- Right wall of a rover's welded hull; carries the deck's edge and two outer wheel bearings. Outdoors. Five a year.
- Datum: ground midway between the wheels; x outward, y rearward, z up. Inner face x 177.
- Floor pan's line: (y ±327, z 120), (±388, 163), (±484, 360).
- Axles y ±324, z 195: covers with four M6 on a 118 circle, one straight above; 86 mm sprockets pass through.
- Tensioner bolt M10: y 163, z 204 to 243.
- Inside screws to reach: y 186 and 294, z 270 and 330; y −170 and −310, z 300.
- Deck: underside z 477, room to x 285. M6 at x 272 (y 0, ±340) and 208 (±340); M5 at x 208 (y −247, −77, 93, 263) and 250 (452).
- End fascias: M4 at y −445 and 468, z 376 and 394. Outer faces at the wall: y −465, swept back 21° outward, and y 488. Rims 20 deep; lamp recesses 5 deep, 8 with their wall, above z 403.
- Air outlet: 54 mm, y 0, z 432; M4 on a 50 square.
- Loads: 400 N down at x 240; each bearing up to 1.9 kN, upward or lengthwise.

Wall and deck support can be one piece of sheet: a 3 mm 5052 plate, laser cut, with its top folded outward as a flange to x 282. It welds well and needs one bend. The 400 N act 60 mm from the wall; even if only 200 mm of flange carries them, the stress is 24,000 / 300 = 80 MPa, about half the sheet's yield.

Each axle port is 94 mm, which leaves 4 mm round the sprocket. The covers' and deck's threads are clinch nuts, so the 3 mm sheet needs no tapping. The tensioner's slot is 11 wide and 50 high. Six 16 mm holes let a straight driver reach the screws inside. Fascia holes are 5 mm for M4 screws, because welding decides where this plate ends up. The flange's front corner is cropped.

CAD program (CadQuery, mm):

```python
"""Hull side right. Here x points to the rover's left, so this wall lies at negative x."""

from math import cos, radians, sin, tan
import cadquery as cq

BOTH = (1, -1)
CLEAR = {3: 3.4, 4: 4.5, 5: 5.5, 6: 6.6, 8: 9, 10: 11}  # clearance holes
WIDE = {4: 5, 5: 6.5, 6: 8}  # where the welded hull sets the screw's place
CLINCH_HOLE = {3: 4.2, 4: 5.4, 5: 6.4, 6: 8.7}
PITCH = 12.7
AXLE_PITCHES = 51
TYRE_D = 390
WHEELBASE = AXLE_PITCHES * PITCH
AXLE_Y, AXLE_Z = WHEELBASE / 2, TYRE_D / 2
HULL_X, HULL_T, HULL_BEND = 180, 3, 4
INSIDE_X = HULL_X - HULL_T
FLOOR_Z, FLOOR_Y, KEEL_L, KEEL_ANGLE = 120, 327, 75, 35
BOW_L, BOW_ANGLE = 219, 64
FLANGE_X, FLANGE_FRONT, FLANGE_TIP, FLANGE_REAR, SIDE_TOP = 282, -440, -403, 466, 468
VENT_Z = 432
VENT_D = 54
ACCESS_D = 16
DECK_Z = 480
SHELL_T = 3
UNDER_Z = DECK_Z - SHELL_T
LID_Y = 8
LID_SCREW_X = 208
LID_SIDE_SCREWS = [(LID_SCREW_X, LID_Y + y) for y in (-255, -85, 85, 255)]
SHELL_SCREWS = [(250, 452)]
RAIL = 30
RAIL_X = 240
BRACKET_HOLE = 17
BRACKET_Y = 340
BRACKET_SPOTS = [(RAIL_X + out * RAIL / 2, y, out) for out in BOTH for y in (-BRACKET_Y, 0, BRACKET_Y) if y or out > 0]
BRACKET_SCREWS = [(x + way * BRACKET_HOLE, y) for x, y, way in BRACKET_SPOTS]
END_Y = 488
CREASE_X = 120
SWEEP = 21
SWEEP_X = 284
WALL = 3
WING_Z = 403
RECESS_DEPTH = 5
LUG_BACK = 20
LUG_Z = (376, 394)
FAN_HOLES = 50
COVER_PCD = 118
AXLE_PORT = 94
MOTOR_Y = -240
MOTOR_Z = 300
MOTOR_BOLTS = (108, 60)
STEADY_BOLTS = 140
IDLER_Y, IDLER_Z, IDLER_UP, IDLER_DOWN, IDLER_SLOT = -163, 234.5, 8, 30, 11


def toward(point, length, angle):
    return point[0] + length * cos(radians(angle)), point[1] + length * sin(radians(angle))


def circle_of(pcd, count=4, first=45):
    return [toward((0, 0), pcd / 2, first + 360 * k / count) for k in range(count)]


def corners(width, length):
    return [(a * width / 2, b * length / 2) for a in BOTH for b in BOTH]


KNEE = toward((FLOOR_Y, FLOOR_Z), KEEL_L, KEEL_ANGLE)
BOW = toward(KNEE, BOW_L, BOW_ANGLE)
PAN_LINE = [(-KNEE[0], KNEE[1]), (-FLOOR_Y, FLOOR_Z), (FLOOR_Y, FLOOR_Z), KNEE, BOW]
AXLES = [(-AXLE_Y, AXLE_Z), (AXLE_Y, AXLE_Z)]
COVER_NUTS = [(y + u, z + v) for y, z in AXLES for u, v in circle_of(COVER_PCD, 4, 0)]
MOTOR_NUTS = [(MOTOR_Y + u, MOTOR_Z + v) for u, v in corners(*MOTOR_BOLTS)]
STEADY_NUTS = [(-MOTOR_Y + s * STEADY_BOLTS / 2, MOTOR_Z) for s in BOTH]


def face_y(x):
    """How far the nose's outer face lies from the middle, at x."""
    return END_Y - (min(max(x, CREASE_X), SWEEP_X) - CREASE_X) * tan(radians(SWEEP))


def idler_slot(y):
    """Upright slot for the round shank of the tensioner's (idler's) bolt."""
    return (
        cq.Workplane("YZ", origin=(INSIDE_X, y, IDLER_Z + (IDLER_UP - IDLER_DOWN) / 2))
        .rect(IDLER_SLOT, IDLER_UP + IDLER_DOWN + IDLER_SLOT + 1)
        .extrude(HULL_T)
        .edges("|X")
        .fillet(1)
    )


SIDE_FRONT = -face_y(HULL_X) + WALL + 1
CHEEK_SCREWS = [(y, z) for y in (-face_y(HULL_X) + LUG_BACK, END_Y - LUG_BACK) for z in LUG_Z]


def hull_side(way):
    """Side plate with a port for each axle, and the flange that carries shell and rails; way is 1 if its motor lies toward the nose."""
    bend_z = UNDER_Z - HULL_T - HULL_BEND
    bend_x = HULL_X + HULL_BEND
    front = (SIDE_FRONT, KNEE[1] + (-SIDE_FRONT - KNEE[0]) * tan(radians(BOW_ANGLE)))
    plate = cq.Workplane("YZ", origin=(INSIDE_X, 0, 0))
    top = cq.Workplane("XY", origin=(0, 0, UNDER_Z))
    profile = [
        front,
        *PAN_LINE,
        (BOW[0], WING_Z - WALL),
        (BOW[0] - RECESS_DEPTH - 1, WING_Z),
        (BOW[0] - RECESS_DEPTH - 1, SIDE_TOP),
        (SIDE_FRONT + RECESS_DEPTH + 1, SIDE_TOP),
        (SIDE_FRONT + RECESS_DEPTH + 1, WING_Z),
        (SIDE_FRONT, WING_Z - WALL),
    ]
    flange = (
        cq.Workplane("XZ", origin=(0, FLANGE_REAR, 0))
        .moveTo(FLANGE_X, UNDER_Z)
        .lineTo(bend_x, UNDER_Z)
        .tangentArcPoint((INSIDE_X, bend_z), relative=False)
        .lineTo(INSIDE_X, bend_z - HULL_T)
        .lineTo(HULL_X, bend_z - HULL_T)
        .lineTo(HULL_X, bend_z)
        .tangentArcPoint((bend_x, UNDER_Z - HULL_T), relative=False)
        .lineTo(FLANGE_X, UNDER_Z - HULL_T)
        .close()
        .extrude(FLANGE_REAR - FLANGE_FRONT)
    )
    crop = [(HULL_X + 3 * HULL_BEND, FLANGE_FRONT), (FLANGE_X, FLANGE_FRONT), (FLANGE_X, FLANGE_TIP)]
    nose_crop = top.polyline(crop).close().extrude(HULL_T, both=True)

    side = (
        plate.polyline(profile).close().extrude(HULL_T)
        .cut(idler_slot(way * IDLER_Y))
        .union(flange)
        .cut(nose_crop)  # follows the nose's sweep
    )

    plate_holes = [
        (AXLES, AXLE_PORT),
        (COVER_NUTS, CLINCH_HOLE[6]),
        ([(way * y, z) for y, z in MOTOR_NUTS + STEADY_NUTS], ACCESS_D),  # for a straight driver
        ([(0, VENT_Z)], VENT_D),  # air outlet, behind a filter under the shell
        ([(y, VENT_Z + z) for y, z in corners(FAN_HOLES, FAN_HOLES)], CLEAR[4]),
        (CHEEK_SCREWS, WIDE[4]),
    ]
    for points, diameter in plate_holes:
        side = side.cut(plate.pushPoints(points).circle(diameter / 2).extrude(HULL_T, both=True))

    flange_holes = [
        (BRACKET_SCREWS, CLINCH_HOLE[6]),
        (LID_SIDE_SCREWS + SHELL_SCREWS, CLINCH_HOLE[5]),
    ]
    for points, diameter in flange_holes:
        side = side.cut(top.pushPoints(points).circle(diameter / 2).extrude(HULL_T, both=True))
    return side


result = hull_side(-1).mirror("YZ")
```
